This cover keeps rain and spray off the electronics of a spraying drone. Sizes are from the machine's centre, at the height of the arm axes; y points rearward.

- It closes on a 3 mm sponge strip round a plate whose corners lie at (65, 188), (184, 221), (221, 184) and (176, 0), mirrored both ways. The plate lies at z -28 to -25.
- Four 44 mm arms leave along the diagonals at z 0. Each carries a 3 mm rubber seal, 283 to 286 mm out, which stands behind its notch.
- A nose unit 112 mm wide, from z -31 to 11, looks out at the front. A 3 mm sponge strip round it meets the inside of the wall.
- M3 threads wait at (±202, ±101, -11), in faces turned 13.7° and leaning in 3°.
- It clears screw heads at z 32, 267 mm out on the diagonals, and a satellite receiver 54 mm across, top at z 46, at y -102, which must see the sky.
- Blade tips sweep at about z 99, beyond 268 mm from the centre.
- Strong sun, daily rinsing; 300 a year.

The receiver rules out metal, and sun rules out plastics that chalk quickly, so the cover is ASA. At 300 a year it is vacuum formed over a raised tool, which asks for 3° of draft and rounded creases.

The wall is 1.6 mm. Each side wall, left and right, is folded inward by 45 mm at its middle, following the plate, and the fold stiffens it against a push. The rim ends at z -31, 3 mm below the plate, so water drips off clear of the seal.

The roof is hipped. It starts low at the corners, where the blades pass overhead, and rises to a ridge at z 102, so water runs off every face.

A 48 mm disc cutter opens all the notches from below. Their tops lie 1 mm above the arms and the nose unit. The cutter's middle runs outside the wall, 293 mm out at the arms and at y -198 at the nose, so the notches narrow toward the inner skin. There they clear the arms and the nose unit by about 1 mm a side, and the seals still cover them. With the middle at 296 mm and y -199, the inner skin would clear the arms by only 0.1 mm a side and the nose unit by 0.5 mm, too tight for a formed cover. Four 3.4 mm holes take the side screws.

CAD program (CadQuery, mm):

```python
"""Canopy."""

import math
import cadquery as cq

ARM_ANGLES = (45, 135, 225, 315)
CLEAR = {3: 3.4, 4: 4.5, 5: 5.5, 6: 6.6}  # clearance holes
CORNER, NOSE, WAIST = (185, 225), (64, 192), 180
RIM_Z, EAVE_Z, RIDGE = -31, 32, (82, -97, 102)
CANOPY_WALL, CANOPY_DRAFT, CREASE_R, EAVE_R = 1.6, 3, 7, 4
NOTCH_D, ARM_NOTCH, NOSE_NOTCH = 48, (293, 23), (198, 12, 70)  # the notches' middles, the height of their top edges, the nose's straight
CANOPY_SCREW_Y, CANOPY_SCREW_Z = 100, -11


def tan(degrees):
    return math.tan(math.radians(degrees))


WALL_ANGLE = math.degrees(math.atan2(CORNER[1] - WAIST, CORNER[0]))
WALL_X = WAIST + CANOPY_SCREW_Y * tan(WALL_ANGLE)
WALL_SEATS = [
    cq.Location((0, 0, 0), (0, 0, 1), turn)
    * cq.Location((WALL_X, s * CANOPY_SCREW_Y, CANOPY_SCREW_Z), (0, 0, 1), -s * WALL_ANGLE)
    * cq.Location((-CANOPY_WALL - (CANOPY_SCREW_Z - RIM_Z) * tan(CANOPY_DRAFT), 0, 0))
    for turn in (0, 180)
    for s in (-1, 1)
]
WALL_NORMAL = cq.Location((0, 0, 0), (0, 1, 0), 90 - CANOPY_DRAFT)


def canopy_plan():
    a, b = CORNER
    half = [(NOSE[0], -NOSE[1]), (a, -b), (b, -a), (WAIST, 0), (b, a), (a, b), NOSE]
    return [*half, *[(-x, y) for x, y in half[::-1]]]


def hip_roof():
    """The sharp hipped roof on an eight-sided block, before its creases are rounded."""
    a, b = CORNER[0] + 4, CORNER[1] + 8
    plan = [(-a, -b), (a, -b), (b, -a), (b, a), (a, b), (-a, b), (-b, a), (-b, -a)]
    eaves = [(x, y, EAVE_Z - CREASE_R - 3) for x, y in plan]
    feet = [(x, y, RIM_Z - 60) for x, y in plan]
    left, right = [(s * RIDGE[0], RIDGE[1], RIDGE[2] - CREASE_R) for s in (-1, 1)]
    # the ridge points that each eave's slope runs up to
    tops = [(right, left), (right,), (right,), (right,), (left, right), (left,), (left,), (left,)]

    outlines = [feet[::-1]]
    for i, top in enumerate(tops):
        j = (i + 1) % len(plan)
        outlines.append([feet[i], feet[j], eaves[j], eaves[i]])
        outlines.append([eaves[i], eaves[j], *top])
    faces = [cq.Face.makeFromWires(cq.Wire.makePolygon(points, close=True)) for points in outlines]
    return cq.Workplane(obj=cq.Solid.makeSolid(cq.Shell.makeShell(faces)))


def canopy_form(inset):
    """The canopy as a solid, `inset` under its skin: a hipped roof on hollowed walls."""
    hip = hip_roof()
    hip = hip.union(hip.shell(CREASE_R - inset))
    form = (
        cq.Workplane("XY", origin=(0, 0, RIM_Z - 20))
        .polyline(canopy_plan())
        .close()
        .offset2D(20 * tan(CANOPY_DRAFT) - inset, "intersection")
        .extrude(RIDGE[2] - RIM_Z + 30, taper=CANOPY_DRAFT)
    )
    form = form.edges().filter(lambda edge: edge.BoundingBox().zlen > 1).fillet(CREASE_R - inset)
    return (
        form.intersect(hip)
        .faces()
        .filter(lambda face: abs(face.normalAt().z) < 0.1)
        .edges()
        .filter(lambda edge: edge.BoundingBox().zmin > 0)
        .fillet(EAVE_R - inset)
    )


above_rim = cq.Workplane("XY", origin=(0, 0, RIM_Z)).box(600, 600, 200, centered=(True, True, False))
arm_notches = (
    cq.Workplane("XY", origin=(0, 0, ARM_NOTCH[1]))
    .polarArray(ARM_NOTCH[0], ARM_ANGLES[0], 360, 4)
    .circle(NOTCH_D / 2)
    .extrude(-60)
)
nose_notch = (
    cq.Workplane("XY", origin=(0, -NOSE_NOTCH[0], NOSE_NOTCH[1]))
    .slot2D(NOSE_NOTCH[2] + NOTCH_D, NOTCH_D)
    .extrude(-60)
)
screw_holes = (
    cq.Workplane("XY")
    .pushPoints([seat * WALL_NORMAL for seat in WALL_SEATS])
    .cylinder(10, CLEAR[3] / 2)
)

canopy = (
    canopy_form(0)
    .cut(canopy_form(CANOPY_WALL))
    .intersect(above_rim)
    .cut(arm_notches)
    .cut(nose_notch)
    .cut(screw_holes)
)

result = canopy
```
